We need a wall that closes the front of a spraying drone's frame and keeps spray and dust out of the plumbing bay. The frame's two plates lie 40 mm apart and are 2 mm thick. From the frame's centre, x forward and y to either side, their front edge runs from (203.9, ±139.6) through (254, ±110), rounded 50 mm, to a point at (288, 0), rounded 150 mm. The wall should follow that edge.

At each side it meets the flat face of a cast arm root, which runs from (167.1, ±100.1) to (203.9, ±139.6). Both plates have 3.4 mm holes at (244, ±107) and (273, ±28) for 2.9 x 9.5 mm tapping screws. The wall carries no flight loads, only knocks and handling. Make it for 120 aircraft a year.

With no flight load and only 120 a year, a mould isn't worth its price. PA12 printed upright gives the curved shape without tools, and it stands water and knocks.

The wall is a single 3 mm skin, 40 mm high, that follows the plates' edge from one arm root to the other. It ends 0.3 mm short of each cast face, so a rough casting can't push it out of line. Left open, each gap is a slit 0.3 mm wide and 40 mm high, which lets in spray and dust. So a bead of neutral-cure silicone closes it. The bead is laid from outside, in the corner between wall and arm root, from plate to plate, once both plates are screwed to the wall. It has to be cut and laid anew if the wall comes off.

Four 10 mm bosses stand behind the skin at the plates' holes and merge into it. They end 0.3 and 0.9 mm short of its outer face, which stays smooth. Each has a 2.3 mm pilot hole right through, so one boss takes a tapping screw from above and one from below. The screws enter 9.5 - 2 = 7.5 mm, so the two don't meet.

CAD program (FreeCAD, mm):

```python
"""Nose wall."""

import math
import FreeCAD as App
import Part
from FreeCAD import Vector

BOTH = (-1, 1)
ARM_ANGLE = 47
NOSE_ROOT = (172, 142)
FRAME_H = 40
ROOT_W = 50
ROOT_TAPER = 20
NOSE_LINE = [(254, 110, 50), (288, 0, 150)]
WALL_T, WALL_BOSS, WALL_PILOT = 3, 8, 2.3
NOSE_BOSSES = [(244, 107), (273, 28)]


def outline(points):
    """A flat face through corners (x, y) or (x, y, radius)."""
    flat, ends = [Vector(p[0], p[1], 0) for p in points], []
    for k, p in enumerate(points):
        here = flat[k]
        if len(p) < 3 or not p[2]:
            ends.append((here, None, here))
            continue
        a = (flat[k - 1] - here).normalize()
        b = (flat[(k + 1) % len(flat)] - here).normalize()
        half = math.acos(a.dot(b)) / 2
        reach = p[2] / math.tan(half)
        middle = here + (a + b).normalize() * (p[2] / math.sin(half) - p[2])
        ends.append((here + a * reach, middle, here + b * reach))
    edges = []
    for k, (start, middle, end) in enumerate(ends):
        if middle is not None:
            edges.append(Part.Arc(start, middle, end).toShape())
        following = ends[(k + 1) % len(ends)][0]
        if (following - end).Length > 1e-6:
            edges.append(Part.LineSegment(end, following).toShape())
    return Part.Face(Part.Wire(edges))


def mirrored(half):
    """Corners with y >= 0, followed by their mirror images."""
    return half + [(p[0], -p[1], *p[2:]) for p in half[::-1] if p[1]]


def rods(d, spots, length):
    return [Part.makeCylinder(d / 2, length, Vector(x, y, 0)) for x, y in spots]


def spun(point, angle):
    c, s = math.cos(math.radians(angle)), math.sin(math.radians(angle))
    return point[0] * c - point[1] * s, point[0] * s + point[1] * c


def on_root(root, s, t):
    """Plan position of a point on an arm of the far side."""
    along, across = spun((s, t), ARM_ANGLE)
    return root[0] + math.copysign(1, root[0]) * along, root[1] + across


def both_sides(spots):
    return [(p[0], side * p[1]) for p in spots for side in BOTH]


NOSE_CHEEK = on_root(NOSE_ROOT, ROOT_TAPER, -ROOT_W / 2)
root = NOSE_ROOT
cheek = NOSE_CHEEK
line = NOSE_LINE
bosses = NOSE_BOSSES
up = Vector(0, 0, FRAME_H)

skin = outline(mirrored([line[1], line[0], cheek, (0, cheek[1])]))

# the hollow leaves the screw bosses standing against the wall
hollow = skin.makeOffset2D(-WALL_T).extrude(up)
hollow = hollow.cut(rods(WALL_BOSS + 2, both_sides(bosses), FRAME_H))
wall = skin.extrude(up).cut(hollow)

between_arms = outline(mirrored([
    on_root(root, -60, -ROOT_W / 2 - 0.3),
    on_root(root, 60, -ROOT_W / 2 - 0.3),
    (root[0] * 2, cheek[1] + 50),
]))
wall = wall.common(between_arms.extrude(up))  # a bead of silicone closes the 0.3 mm gap at each arm root

wall = wall.cut(rods(WALL_PILOT, both_sides(bosses), FRAME_H))

result = wall.removeSplitter()
Part.show(result)
```
